- Two of these rings, with a magnet between them, hold magnetic fluid against a turning shaft and so seal a vacuum chamber. 600 rings a year.
- Datum: the end face away from the magnet.
- Shaft: 21.74 mm, magnetic, turning at up to 4,000 rpm. Radial gap 0.13 mm, even all round.
- Housing: bore 35 H5, nonmagnetic. An O-ring 31 × 2 must close the way round the outside.
- Magnet: 33 × 23 × 2 mm, poled along the axis, to be centred by the rings. Its near face lies within 8 mm of the datum; the twin ring starts 2 mm further on.
- Fluid gathers where the field is strongest. One fluid ring under an edge 0.3 mm wide holds about 0.18 bar.
- Each pole must hold 1.4 bar when centred, because offset, heat and tolerances take nearly two thirds.
- One ring faces high vacuum; up to 90 °C.

Eight fluid rings of 0.18 bar make 1.44 bar; seven would fall short of 1.4. So the bore has eight teeth, 0.3 wide and 0.5 high, with 0.7 grooves between them. One blade cuts every groove, and the ring comes to 7.3 mm wide at the magnet's face.

The material is 430 stainless, which carries flux and suits vacuum. The ring is turned and grooved. Outside and tooth tips, 34.99 and 22 mm, are then ground in one holding, because any offset between them makes the gap uneven.

The O-ring groove is 31.9 in diameter and 2.65 wide. It squeezes the cord by about 22% and leaves 4.45 mm of metal above the tooth grooves for the flux.

A rim 0.5 high, with a 33.2 bore, centres the magnet. The two rims leave 1 mm between them, so they do not touch and short the magnet.

CAD program (build123d, mm):

```python
"""Pole ring."""

import math
from build123d import *

EDGE = 0.5
SEAL_BORE_D = 35  # ground H5
POLE_D = SEAL_BORE_D - 0.01
POLE_BORE_D = 22
TEETH, TOOTH_W, TOOTH_H, TOOTH_GROOVE_W = 8, 0.3, 0.5, 0.7
POLE_GROOVE_D, POLE_GROOVE_W = 31.9, 2.65  # squeezes its O-ring 22%
MAGNET_D = 33
RIM_D, RIM_H = MAGNET_D + 0.2, 0.5  # centres the magnet
TOOTH_PITCH = TOOTH_W + TOOTH_GROOVE_W
POLE_W = TEETH * TOOTH_PITCH - TOOTH_GROOVE_W


def half_section(*corners):
    """The sketch of a turned piece, from its corners as (diameter, z)."""
    with BuildSketch(Plane.XZ) as half:
        Polygon(*[(d / 2, z) for d, z in corners], align=None)
    return half.sketch


def ring_section(bore, d, z, length):
    return half_section((bore, z), (d, z), (d, z + length), (bore, z + length))


def rims(piece, *corners):
    """The round edges of a turned piece at these (diameter, z)."""
    circles = piece.edges().filter_by(GeomType.CIRCLE)
    return [min(circles, key=lambda e: math.dist((2 * e.radius, e.arc_center.Z), corner)) for corner in corners]


top = POLE_W + RIM_H
with BuildPart() as pole:
    revolve(half_section((POLE_BORE_D, 0), (POLE_D, 0), (POLE_D, top), (RIM_D, top), (RIM_D, POLE_W), (POLE_BORE_D, POLE_W)), Axis.Z)
    chamfer(rims(pole, (POLE_D, 0), (POLE_D, top)), EDGE)
    revolve(ring_section(POLE_GROOVE_D, POLE_D, (POLE_W - POLE_GROOVE_W) / 2, POLE_GROOVE_W), Axis.Z, mode=Mode.SUBTRACT)
    with BuildSketch(Plane.XZ):
        with Locations((POLE_BORE_D / 2, POLE_W / 2)), GridLocations(0, TOOTH_PITCH, 1, TEETH - 1):
            Rectangle(2 * TOOTH_H, TOOTH_GROOVE_W)
    revolve(axis=Axis.Z, mode=Mode.SUBTRACT)

result = pole.part
```
